To give a robot's forearm 250 mm more reach, this section goes between two others that would otherwise bolt straight together, so it must repeat their joint at each end. From its rear face, the joint there brings a 172 mm spigot 8 mm long with an O-ring of 2.5 mm cord round its root, an 8 mm dowel and twenty M10 × 45 screws through a 24 mm flange, both on a 207 mm circle, where the dowel stands out 10 mm midway between two screws; at 250 mm the next section has the matching recess, threads and dowel hole, in line with those at the rear. It carries 7.3 kNm of bending and 2,670 Nm of torsion in die spray, lets a loose bundle of leads 18 mm thick through, and is needed 400 times a year.

Both ends follow the joint: a recess with a step for the O-ring at the rear, and a 172 mm spigot in front. The flanges are 228 mm across. The rear one is 32 mm thick because it holds the threads, where the screws reach 45 − 24 = 21 mm deep. The front one is 24 mm with through holes, so the same M10 × 45 screws fit.

Between them the body is 178 mm outside with a 150 mm bore. The 14 mm wall sees 7.3 × 10⁶ / 274,500 = 27 MPa, so it is chosen for stiffness and sound casting. The bore is far larger than the leads need, since metal near the middle adds little stiffness.

Ductile iron is cast lying round one core. Both flanges are turned, then drilled and tapped. The outside of the body stays as cast, which saves machining where nothing mates.

The part in FreeCAD (millimetres):

```python
"""Extender."""

import math
import FreeCAD as App
import Part
from FreeCAD import Vector

STOCK = 3  # on cast faces that are machined
LEAD = 0.8  # lead-in chamfer of seats
EDGE_BREAK = 0.5  # on cut edges that a hand meets
PILOT_PLAY = 0.1  # on the diameter of spigots
Z = Vector(0, 0, 1)
ORIGIN = Vector(0, 0, 0)


def ring(radius, z, count, first=0):
    """Points round the z axis, evenly spaced from x to y."""
    angles = [math.radians(first + 360 * k / count) for k in range(count)]
    return [Vector(radius * math.cos(a), radius * math.sin(a), z) for a in angles]


def polyline(corners):
    """The edges through corners (radius, height)."""
    return Part.makePolygon([Vector(r, 0, z) for r, z in corners]).Edges


def turned(edges):
    """A revolve of a closed profile about the z axis."""
    return Part.Face(Part.Wire(edges)).revolve(ORIGIN, Z, 360)


PITCH = 1.5
TAP_DRILL = 8.5
CLEARANCE = 11


def drilling(at, along, d, depth, tap=0, tap_depth=0):
    """One hole; depth is that of its full diameter."""
    thread = [(tap / 2, 0), (tap / 2, tap_depth), (d / 2, tap_depth)] if tap else [(d / 2, 0)]
    body = turned(polyline([(0, 0), *thread, (d / 2, depth), (0, depth + 0.3 * d), (0, 0)]))
    body.Placement = App.Placement(at, App.Rotation(Z, along))
    return body


EXTENDER_LENGTH = 250
ARM_FLANGE_D = 228
ARM_FLANGE = 24
ARM_SPIGOT = 172
ARM_BORE = 158
ARM_PILOT = 8  # length of the spigots
ARM_CIRCLE = 207
ARM_RING_CORD = 2.5  # the O-ring lies round each spigot, in a step of the recess
ARM_RING_STEP = ARM_SPIGOT + 2.6 * ARM_RING_CORD, 0.8 * ARM_RING_CORD
SCREW_SIZE, SCREW_LENGTH = 10, 45
EXTENDER_D, EXTENDER_REAR_FLANGE = 178, 32
EXTENDER_EDGE = [(ARM_FLANGE_D / 2, EXTENDER_REAR_FLANGE - 1), (ARM_FLANGE_D / 2 - 1.5, EXTENDER_REAR_FLANGE + 0.5)]  # a chamfer from the turned rim to the cast slope
DOWEL_D, DOWEL_LENGTH, DOWEL_SUNK = 8, 20, 10


def flange_edge(face, way):
    """The broken edge of a turned flange, from its face to its rim, which lies this way along z."""
    return [(ARM_FLANGE_D / 2 - EDGE_BREAK, face), (ARM_FLANGE_D / 2, face + way * EDGE_BREAK)]


def flange_end(face, d):
    """The outline of a front flange with its spigot, from the body outward."""
    back = face - ARM_FLANGE
    return [(d / 2, back - 10), (d / 2 + 2, back - 1.5 * STOCK), (d / 2 + 2, back),
            *flange_edge(back, 1), *flange_edge(face, -1)[::-1],
            (ARM_SPIGOT / 2, face), (ARM_SPIGOT / 2, face + ARM_PILOT - LEAD), (ARM_SPIGOT / 2 - LEAD, face + ARM_PILOT)]


def arm_recess():
    """(radius, height) from the floor of a spigot's recess out to the mouth of the O-ring's step."""
    r, (step_d, step) = (ARM_SPIGOT + PILOT_PLAY) / 2, ARM_RING_STEP
    return [(r, ARM_PILOT + 1), (r, step + 0.3), (r + 0.3, step), (step_d / 2, step), (step_d / 2, 0)]


def extender_body():
    inside = ARM_BORE / 2 - 4
    rear = [(inside, ARM_PILOT + 1), *arm_recess(), *flange_edge(0, 1), *EXTENDER_EDGE]
    front = [*flange_end(EXTENDER_LENGTH, EXTENDER_D), (inside, EXTENDER_LENGTH + ARM_PILOT), rear[0]]

    # the round between the rear flange and the body
    radius = 6
    corner = Vector(EXTENDER_D / 2 + 1, 0, EXTENDER_REAR_FLANGE + 4)
    a = (Vector(rear[-1][0], 0, rear[-1][1]) - corner).normalize()
    b = (Vector(front[0][0], 0, front[0][1]) - corner).normalize()
    half = a.getAngle(b) / 2
    start = corner + a * (radius / math.tan(half))
    middle = corner + (a + b).normalize() * (radius / math.sin(half) - radius)
    stop = corner + b * (radius / math.tan(half))

    return turned([*polyline(rear + [(start.x, start.z)]),
                   Part.Arc(start, middle, stop).toShape(),
                   *polyline([(stop.x, stop.z)] + front)])


tap_depth = SCREW_LENGTH - ARM_FLANGE + 2 * PITCH
EXTENDER_HOLES = [drilling(p, Z, TAP_DRILL, tap_depth + 3 * PITCH, SCREW_SIZE, tap_depth)
                  for p in ring(ARM_CIRCLE / 2, 0, 20, 9)]
EXTENDER_HOLES += [Part.makeCylinder(CLEARANCE / 2, ARM_FLANGE + 1, p)
                   for p in ring(ARM_CIRCLE / 2, EXTENDER_LENGTH - ARM_FLANGE, 20, 9)]
EXTENDER_HOLES += [drilling(Vector(ARM_CIRCLE / 2, 0, 0), Z, DOWEL_D, DOWEL_LENGTH - DOWEL_SUNK + 1),
                   drilling(Vector(ARM_CIRCLE / 2, 0, EXTENDER_LENGTH), -Z, DOWEL_D, DOWEL_SUNK + 1)]

result = extender_body().cut(EXTENDER_HOLES)
Part.show(result)
```
